Each wafer carrier is identified by an adhesive tag, 35 x 8 mm, on its rear. We need the pad that the tag is stuck to.

- The pad is fixed to a metal rail 9 mm high and 4 mm thick. The rail has two M3 threads 45 mm apart at mid-height; the point midway between them is the datum.
- The screws are M3 x 6 with button heads, 5.7 mm across and 1.65 mm high. They must not stand out, because the pad is the rearmost part of the carrier.
- Tags change during the carrier's life, so the pad must come off without disturbing the rail.
- It is washed in deionised water or wiped with isopropanol, at 15 to 40 °C.
- No load beyond handling. 1,500 a year.

Hardly any load acts here, so the choice turns on a smooth, washable face. Clear polycarbonate needs no coating and can be polished after milling. At 1,500 a year such a small plate does not justify a mould.

It is 55 x 9 x 4 mm, the full height of the rail. The screws sit 22.5 mm either side of the middle in counterbores 6 mm across, which leaves 39 mm between them for the 35 mm tag.

The counterbores are 2 mm deep, so the 1.65 mm heads lie 0.35 mm below the surface. The 2 mm left under each head lets an M3 x 6 screw reach 4 mm into the rail, its whole thickness. A thinner plate would either let the heads stand out or leave less plastic under them.

CAD program (build123d, mm):

```python
"""Tag plate. Clear pad on the rail for the carrier's identity tag.

The origin is the middle of the outer face, 4 mm out from the rail and in line with the point midway between
its threads; z points away from the rail.
"""

from build123d import *

CLEAR = {2.5: 2.9, 3: 3.4, 4: 4.5}
FRAME_RAIL_H = 9
TAG_W, TAG_T, TAG_SCREW_X, TAG_BORE, TAG_BORE_DEPTH = 55, 4, 22.5, 6, 2
HANGING = (Align.CENTER, Align.CENTER, Align.MAX)

with BuildPart() as plate:
    Box(TAG_W, FRAME_RAIL_H, TAG_T, align=HANGING)
    with GridLocations(2 * TAG_SCREW_X, 0, 2, 1):
        CounterBoreHole(CLEAR[3] / 2, TAG_BORE / 2, TAG_BORE_DEPTH)

result = plate.part
```
